Each of a drawing robot's two small motors needs a first gear on its shaft. The 2 mm steel shaft has six ridges, 2.08 mm across, from 2.5 to 6.0 mm above the motor's front face. The gear it drives is acetal with 40 teeth, module 0.5, 20 degrees, profile shift −0.3. That gear lies from 2.6 to 4.8 mm above the same datum, with its centre 13 mm from the shaft. The motor runs at about 4,500 rpm and gives 2 N mm when stalled, and it starts, stops and reverses all day in a greased, closed case. 40,000 are needed a year.

A centre distance of 13 mm with 40 teeth at module 0.5 leaves 12 teeth. So few would be undercut at the root; a profile shift of +0.3 just avoids that, and it balances the −0.3 of the mating gear.

The teeth carry only 2 / 3 = 0.7 N at stall. What decides the material is the press fit: the gear must hold on the ridges through every reversal, and plastic would creep and let go. Free-cutting brass holds, with 1.5 mm of metal between bore and tooth root.

The gear is turned, reamed to 2.0 mm and parted from bar, then hobbed on its bore so that the teeth run true to it. It is 3.5 mm long, the full length of the ridges, though the mating gear is only 2.2 wide. There is no hub, so the hob runs straight through.

The part in CadQuery (millimetres):

```python
"""Motor pinion. Its lower end lies at z = 0, which is 2.5 above the motor's front face."""

import math
import cadquery as cq

MODULE = 0.5
PINION = 12
SHIFT = 0.3
THINNING = 0.04
MOTOR_SHAFT = 2
PINION_L = 3.5
PINION_BORE = MOTOR_SHAFT


def polar(radius, degrees):
    return radius * math.cos(math.radians(degrees)), radius * math.sin(math.radians(degrees))


def gear_outline(teeth, shift):
    """Involute teeth at 20 degrees; the first points along +x."""
    pressure, pitch = math.radians(20), MODULE * teeth / 2
    base, root, tip = pitch * math.cos(pressure), pitch - MODULE * (1.25 - shift), pitch + MODULE * (1 + shift)
    involute = lambda r: math.tan(math.acos(base / max(r, base))) - math.acos(base / max(r, base))
    half = lambda r: math.degrees((MODULE * (math.pi / 2 + 2 * shift * math.tan(pressure)) - THINNING) / (2 * pitch) + involute(pitch) - involute(r))
    radii, step = [base + (tip - base) * share for share in (0, 0.15, 0.5, 1)], 360 / teeth
    outline = cq.Workplane("XY").moveTo(*polar(root, -half(root)))
    for k in range(teeth):
        at = lambda r, side, ahead=0: polar(r, (k + ahead) * step + side * half(r))
        outline = (
            outline.lineTo(*at(base, -1))
            .spline([at(r, -1) for r in radii[1:]], includeCurrent=True)
            .threePointArc(at(tip, 0), at(tip, 1))
            .spline([at(r, 1) for r in radii[-2::-1]], includeCurrent=True)
            .lineTo(*at(root, 1))
            .threePointArc(at(root, 0, 0.5), at(root, -1, 1))
        )
    return outline.close()


result = (
    gear_outline(PINION, SHIFT)
    .extrude(PINION_L)
    .faces(">Z")
    .workplane(origin=(0, 0, PINION_L))
    .hole(PINION_BORE)
)
```
